Between a robot arm's fixed foot and its turning shoulder lies a torque sensor. This part guards it and closes the gap to the eye. Datum: the foot's shoulder, z up.

- It is bonded over the foot's spigot, 216.94 across and 18 high; the shoulder round it is 222 across.
- The sensor's rim, 214 across, starts at z 20. It twists slightly under load and must never be touched.
- A rubber lip seal, 222 across and 6 wide, is pressed in from above and bridges to the drive. Its outer face lies at z 53.
- The turning barrel above is 236 across, and its edge is at z 55. It must run clear.
- No drive load; knocks from cartons and hands.
- Card dust and weekly wiping.
- 20 a year.

The seal's seat and the spigot's bore must be round and share an axis, so the ring is turned. Starting from 6061-T6 tube wastes far less than solid bar, and at 20 a year a casting would still need the same turning.

One plain 217 mm bore does two jobs: it fits the spigot with 0.06 mm for adhesive, and higher up it passes the sensor's rim with 1.5 mm all round. At z 47 it steps out to 222 mm. That step stops the seal, and the 7 mm deep seat leaves it 1 mm below the top.

The ring is 54 mm high, so the barrel turns 1 mm above it. Outside, it widens from 222 mm at the foot to 236 mm at the barrel, flush with both. The wall is thus 2.5 mm at the bottom, where the spigot backs it, and 7 mm round the seal's mouth. Square outer edges are chamfered 0.4 mm.

CAD program (build123d, mm):

```python
"""J1 ring. The red guard ring round a torque sensor."""

import math
from types import SimpleNamespace
from build123d import *

J2_HEIGHT = 370
UPPER_ARM = 950
FOREARM = 750
WRIST_OFFSET = 185
SWING, LEAN = -9, 10
LEAD_IN = 0.5
BOND = 0.06
BOARD_THICKNESS = 1.6
STANDOFF_HEIGHT = 15
RING_HEIGHT = 5
RING_GAP = 2
LARGE_KIT = SimpleNamespace(name="large", screw=3, lead=5, lead_hole=6, lead_gap=1, socket=(30, 14, 10), waves=4)
SMALL_KIT = SimpleNamespace(name="small", screw=2.5, lead=3, lead_hole=3.5, lead_gap=0.1, socket=(20, 10, 8), waves=3)
LARGE_BOARD = SimpleNamespace(name="large", kit=LARGE_KIT, d=88, bore=38, circle=74, motor_ring=60, output_ring=46, poles=40, socket_at=36, bus=(5, -5))  # poles: of each ring; bus: the sockets in and out
MEDIUM_BOARD = SimpleNamespace(name="medium", kit=SMALL_KIT, d=54, bore=22, circle=44, motor_ring=36, output_ring=31, poles=24, socket_at=21, bus=(5, -5))
SMALL_BOARD = SimpleNamespace(name="small", kit=SMALL_KIT, d=44, bore=14, circle=36, motor_ring=30, output_ring=22, poles=20, socket_at=17, bus=(0,))


def ball_bearing(name, bore, d, width, grams):
    land = min(4, round((d - bore) / 3, 1))  # the face of each ring, on the diameter
    return SimpleNamespace(**locals())


def drive_size(**sizes):
    """One size of joint drive. Heights run along the axis, from the face of the link that it drives against into the link that houses it."""
    s = SimpleNamespace(**sizes)
    s.z_ring = s.sensor_height + s.hat
    s.z_spline = s.z_ring + s.ring_height + s.ring_step
    s.z_shield = s.z_spline + s.spline_height
    s.z_flange = s.z_shield + s.shield
    s.z_seat = s.z_flange + s.flange
    s.z_web = s.z_seat + s.bulkhead
    s.z_front = s.z_flange - 4
    s.z_stator = s.z_flange + 8
    s.z_rear = s.z_stator + s.stator_length + 3
    s.z_back = s.z_rear + BEARING_WIDTH + 3
    s.z_brake = s.z_back + s.brake_height
    s.z_end = s.z_brake + 0.5 + HUB_SEAT
    s.z_board = s.z_brake + STANDOFF_HEIGHT
    s.z_cap = s.z_board + BOARD_THICKNESS + CAP_ROOM + CAP_WALL
    s.z_output = s.z_board + BOARD_THICKNESS + RING_GAP
    s.z_tube = s.z_output + RING_HEIGHT
    s.throat = s.tube[0] - 2 * s.tube[1] - 0.4  # at both ends of the cable tube, so that no line touches its edges
    s.kit = s.board.kit
    s.slab = 2 * s.hub_screw[0]
    s.stator_seat = s.stator + BOND
    s.flat = s.shaft / 2 - 1 - round(s.shaft / 30, 1)  # from the axis
    s.spoke_circle = (s.hub + s.recess) / 2
    s.z_plate = s.hub_height + PLATE_GAP
    s.spline_ring = s.flex + 3
    return s


BEARING_WIDTH = 7
CAP_WALL = 2
CAP_ROOM = 8.4
PLATE_GAP = 0.5
SEAL_SECTION = 4
SEAL_WIDTH = 6
SEAL_SHOULDER = 3
GEAR_EFFICIENCY = 0.75
HUB_SEAT = 6
SIZE_50 = drive_size(
    name="50", ratio=160, d=214, outer_circle=200, outer_screw=(8, 55), outer_screws=12, race=170, inner=168, inner_circle=150, flex=127, hat_bore=182,
    hat=5, ring_height=32, ring_step=4, spline_height=20, inner_thread=20, motor_screw=(8, 50), link_screw=(8, 65), bulkhead=14, seam=36,
    sensor_height=24, hub=128, hub_height=20, hub_circle=104, hub_screw=(10, 30), recess=174, pilot=60, dowel=(8, 20), lead=6,
    spoke=(20, 6), spoke_root=4, cord=1.5, shield=5, flange=10, housing=132, stator=115, stator_bore=74, stator_length=62, shaft=50, shaft_bore=40, bearing=ball_bearing("6810", 50, 65, BEARING_WIDTH, 52),
    tube=(35, 1.5), tube_bearing=ball_bearing("6707", 35, 44, 5, 15), tube_seal=(42, 4), lead_angle=345,
    brake=90, brake_height=22, brake_circle=78, brake_screw=(4, 30), board=LARGE_BOARD, cap=112, motor_torque=9, brake_torque=10, amps=(6, 12),
    grams=dict(flexspline=570, outer=3050, inner=2600, spline=1380, generator=1250, stator=2750, rotor=660, brake=650, disc=28, hub=22))
SIZE_40 = drive_size(
    name="40", ratio=160, d=170, outer_circle=158, outer_screw=(6, 45), outer_screws=12, race=136, inner=134, inner_circle=120, flex=102, hat_bore=144,
    hat=4, ring_height=26, ring_step=3, spline_height=16, inner_thread=18, motor_screw=(6, 40), link_screw=(6, 55), bulkhead=12, seam=26,
    sensor_height=20, hub=102, hub_height=16, hub_circle=84, hub_screw=(8, 25), recess=138, pilot=48, dowel=(6, 16), lead=6,
    spoke=(16, 5), spoke_root=3.5, cord=1.5, shield=4, flange=8, housing=106, stator=94, stator_bore=60, stator_length=48, shaft=40, shaft_bore=32, bearing=ball_bearing("6808", 40, 52, BEARING_WIDTH, 33),
    tube=(30, 1.5), tube_bearing=ball_bearing("6706", 30, 37, 4, 8), tube_seal=(37, 4), lead_angle=255,
    brake=84, brake_height=20, brake_circle=72, brake_screw=(4, 25), board=LARGE_BOARD, cap=104, motor_torque=4.6, brake_torque=5, amps=(4.5, 9),
    grams=dict(flexspline=320, outer=1520, inner=1300, spline=700, generator=600, stator=1420, rotor=330, brake=570, disc=27, hub=18))
SIZE_32 = drive_size(
    name="32", ratio=120, d=142, outer_circle=132, outer_screw=(5, 40), outer_screws=12, race=114, inner=112, inner_circle=100, flex=83, hat_bore=121,
    hat=4, ring_height=23, ring_step=3, spline_height=14, inner_thread=14, motor_screw=(5, 35), link_screw=(5, 45), bulkhead=10, seam=20,
    sensor_height=17, hub=82, hub_height=13, hub_circle=68, hub_screw=(6, 20), recess=114, pilot=38, dowel=(5, 14), lead=5,
    spoke=(14, 3), spoke_root=3, cord=1, shield=4, flange=7, housing=78, stator=70, stator_bore=44, stator_length=32, shaft=30, shaft_bore=22, bearing=ball_bearing("6806", 30, 42, BEARING_WIDTH, 26),
    tube=(20, 1), tube_bearing=ball_bearing("6704", 20, 27, 4, 6), tube_seal=(26, 4), lead_angle=255,
    brake=56, brake_height=14, brake_circle=50, brake_screw=(2.5, 20), board=MEDIUM_BOARD, cap=68, motor_torque=1.6, brake_torque=1.5, amps=(2, 4),
    grams=dict(flexspline=220, outer=950, inner=830, spline=420, generator=290, stator=560, rotor=115, brake=150, disc=10, hub=14))
SIZE_25 = drive_size(
    name="25", ratio=120, d=110, outer_circle=102, outer_screw=(4, 30), outer_screws=8, race=88, inner=86, inner_circle=76, flex=64, hat_bore=92,
    hat=3, ring_height=18, ring_step=2, spline_height=10, inner_thread=11, motor_screw=(4, 25), link_screw=(4, 35), bulkhead=8, seam=20,
    sensor_height=14, hub=63, hub_height=11, hub_circle=52, hub_screw=(5, 16), recess=88, pilot=28, dowel=(4, 12), lead=5,
    spoke=(11, 3), spoke_root=2.5, cord=1, shield=3, flange=6, housing=66, stator=60, stator_bore=38, stator_length=36, shaft=25, shaft_bore=19, bearing=ball_bearing("6805", 25, 37, BEARING_WIDTH, 22),
    tube=(17, 1), tube_bearing=ball_bearing("6703", 17, 23, 4, 4.5), tube_seal=(23, 3), lead_angle=255,
    brake=50, brake_height=14, brake_circle=44, brake_screw=(2.5, 20), board=MEDIUM_BOARD, cap=64, motor_torque=1.3, brake_torque=1.5, amps=(1.6, 3.2),
    grams=dict(flexspline=115, outer=445, inner=385, spline=190, generator=115, stator=430, rotor=88, brake=125, disc=8, hub=12))
SIZE_20 = drive_size(
    name="20", ratio=100, d=90, outer_circle=83, outer_screw=(3, 25), outer_screws=8, race=72, inner=70, inner_circle=62, flex=51, hat_bore=75,
    hat=3, ring_height=16, ring_step=2, spline_height=9, inner_thread=10, motor_screw=(3, 25), link_screw=(3, 30), bulkhead=7, seam=22,
    sensor_height=12, hub=51, hub_height=9, hub_circle=41, hub_screw=(4, 12), recess=72, pilot=22, dowel=(3, 10), lead=5,
    spoke=(9, 2), spoke_root=2, cord=1, shield=3, flange=5, housing=54, stator=50, stator_bore=33, stator_length=24, shaft=20, shaft_bore=14, bearing=ball_bearing("6804", 20, 32, BEARING_WIDTH, 18),
    tube=(12, 1), tube_bearing=ball_bearing("6701", 12, 18, 4, 3), tube_seal=(18, 3), lead_angle=255,
    brake=44, brake_height=12, brake_circle=38.5, brake_screw=(2.5, 16), board=SMALL_BOARD, cap=53, motor_torque=0.5, brake_torque=0.6, amps=(0.8, 2.2),
    grams=dict(flexspline=80, outer=265, inner=240, spline=120, generator=60, stator=185, rotor=50, brake=85, disc=6, hub=10))
FOOT_FACE = 142
RINGS = {  # bore, and the outside from the seat to the seam as (diameter, height)
    "J1": (217, [(222, 0), (224, 18), (229, 38), (236, 54)]),
    "J4": (148, [(158, 0), (161, 14), (164, 31), (166, 48)]),
    "J6": (102, [(110, 0), (112, 26)])}
COLLAR_PORTS = (135, 225)
SHOULDER_STATIONS = [
    (118, -192, -118, -192, 118), (118, -170, -118, -160, 118), (118, -140, -118, -90, 118), (118, -126, -118, -10, 118), (119, -121, -120, 60, 118),
    (120, -119, -116, 100, 116), (122, -118, -62, 114, 117), (127, -118, 10, 121, 118), (137, -118, 80, 118, 118), (153, -118, 135, 118, 118),
    (168, -118, 168, 118, 118)]
ELBOW_STATIONS = [
    (110, 93, 110, -93, 93), (101, 93, 80, -93, 93), (94, 93, 25, -93, 93), (91, 94, -35, -93, 93), (90, 95, -82, -62, 92),
    (89, 97, -93, -5, 91), (88, 104, -90, 58, 89), (86, 118, -86, 106, 86), (83, 137, -83, 137, 83)]
FOREARM_STATIONS = [
    (79, 185, -79, 185, 79), (76, 230, -76, 230, 76), (70, 330, -70, 330, 70), (64, 450, -64, 450, 64), (61, 560, -61, 560, 61),
    (61, 635, -62, 655, 63), (63, 672, -66, 720, 70), (65, 682, -68, 777, 76), (69, 685, -35, 825, 76), (76, 687, 22, 829, 73),
    (87, 687, 68, 816, 65), (100, 687, 100, 813, 63)]
WRIST_STATIONS = [
    (-85, -63, -85, 63, 63), (-77, -63, -68, 63, 63), (-68, -63, -40, 72, 66), (-62, -64, 0, 91, 72), (-60, -66, 53, 73, 74),
    (-58, -69, 76, 20, 72), (-57, -75, 67, -36, 64), (-56, -84, 57, -74, 57), (-56, -95, 56, -95, 56)]
SENSOR_GAP = 2  # round a torque sensor's rim, which must not touch the link that its hub is screwed to


def axis_frame(size, seam, way, toward):
    """A joint's frame in a link: its origin on the driven face, z toward the motor."""
    return Plane(Vector(seam) - Vector(way) * size.seam, x_dir=toward, z_dir=way)


def joint(name, size, host, in_host, driven, in_driven, barrel, travel, speed, peak, pose=0):
    """host houses the motor, and the sensor is screwed to driven. barrel: across the web that carries each of them. peak: the lesser of the motor's and the gear's."""
    rated = round(size.motor_torque * size.ratio * GEAR_EFFICIENCY)
    return SimpleNamespace(**locals())


J2_SEAM, J3_SEAM, J5_SEAM = SHOULDER_STATIONS[-1][0], ELBOW_STATIONS[0][0], FOREARM_STATIONS[-1][0]
J1_SEAM, J4_SEAM, J6_SEAM = SHOULDER_STATIONS[0][1], ELBOW_STATIONS[-1][1], WRIST_STATIONS[-1][1]
J1 = joint("J1", SIZE_50, "shoulder", axis_frame(SIZE_50, (0, J1_SEAM), (0, 1), (1, 0)), "frame", Plane.XY.offset(FOOT_FACE), 232, 360, 80, 1530, SWING - 90)
J2 = joint("J2", SIZE_50, "upper arm", axis_frame(SIZE_50, (J2_SEAM, 0), (1, 0), (0, 1)), "shoulder", axis_frame(SIZE_50, (J2_SEAM, 0), (1, 0), (0, 1)), 244, 360, 80, 1530, -LEAN)
J3 = joint("J3", SIZE_40, "upper arm", axis_frame(SIZE_40, (J3_SEAM, UPPER_ARM), (1, 0), (0, -1)), "elbow", axis_frame(SIZE_40, (J3_SEAM, 0), (1, 0), (0, -1)), 184, 540, 120, 840, LEAN)
J4 = joint("J4", SIZE_32, "elbow", axis_frame(SIZE_32, (0, J4_SEAM), (0, -1), (1, 0)), "forearm", axis_frame(SIZE_32, (0, J4_SEAM), (0, -1), (1, 0)), 166, 380, 180, 280)
J5 = joint("J5", SIZE_25, "forearm", axis_frame(SIZE_25, (J5_SEAM, FOREARM), (-1, 0), (0, -1)), "wrist", axis_frame(SIZE_25, (J5_SEAM - WRIST_OFFSET, 0), (-1, 0), (0, -1)), 134, 360, 180, 215, 90)
J6 = joint("J6", SIZE_20, "wrist", axis_frame(SIZE_20, (0, J6_SEAM), (0, 1), (-1, 0)), "flange", Plane.XY.rotated((0, 0, COLLAR_PORTS[0] - 180)), 122, 450, 180, 100, -SWING)
JOINTS = [J1, J2, J3, J4, J5, J6]
DECK_TOP = 1048


def eased(profile, size=LEAD_IN):
    """A (diameter, z) profile with its square outside corners chamfered."""
    points = [Vector(d / 2, z) for d, z in profile]
    sense = sum(a.cross(b).Z for a, b in zip(points, points[1:] + points[:1]))
    out = []
    for before, here, after in zip(points[-1:] + points[:-1], points, points[1:] + points[:1]):
        into, onto = here - before, after - here
        edge = min(size, 0.4 * into.length, 0.4 * onto.length)
        square = into.normalized().cross(onto.normalized()).Z * math.copysign(1, sense) > 0.9 and here.X > 0
        out += [here - into.normalized() * edge, here + onto.normalized() * edge] if square else [here]
    return [(round(2 * p.X, 3), round(p.Y, 3)) for p in out]


def half_section(profile):
    """The sketch of a round piece, from (diameter, z) points."""
    return Face(Wire.make_polygon([(d / 2, 0, z) for d, z in profile]))


def seal_seat(s):
    """In the mouth of the barrel or ring round a sensor, for the lip seal that shuts the sensor's room: its diameter and depth"""
    return s.d + 2 * SEAL_SECTION, 1 + SEAL_WIDTH


def trim_profile(name):
    """Where the ring's bore is wider than the seal, the seal's seat is in a collar."""
    (bore, outside), s = RINGS[name], next(j.size for j in JOINTS if j.name == name)
    (seal, depth), top, neck = seal_seat(s), outside[-1][1], s.d + 2 * SENSOR_GAP
    floor = top - depth
    shoulder = [(bore, floor)] if bore < seal else [(neck, floor), (neck, floor - SEAL_SHOULDER), (bore, floor - SEAL_SHOULDER)]
    return eased([(bore, 0), *outside, (seal, top), (seal, floor), *shoulder], 0.4)


AT = {"frame": Pos(0, 0, DECK_TOP)}
AT["shoulder"] = Pos(0, 0, DECK_TOP + J2_HEIGHT) * Rot(0, 0, 180 + SWING) * Rot(90, 0, 0)
AT["upper arm"] = AT["shoulder"] * Rot(-LEAN, 0, 0)
AT["elbow"] = AT["forearm"] = AT["upper arm"] * Pos(0, UPPER_ARM) * Rot(LEAN - 90, 0, 0)
AT["wrist"] = AT["forearm"] * Pos(WRIST_OFFSET, FOREARM) * Rot(90, 0, 0)
AT["flange"] = Pos((AT["wrist"] * J6.in_host.location).position)
for j in JOINTS:
    j.housed, j.fixed, j.rotor = AT[j.host] * j.in_host.location, AT[j.driven] * j.in_driven.location, f"{j.name} rotor"
name = "J1"
profile = trim_profile(name)

with BuildPart() as piece:
    revolve(half_section(profile), Axis.Z)

result = piece.part
```
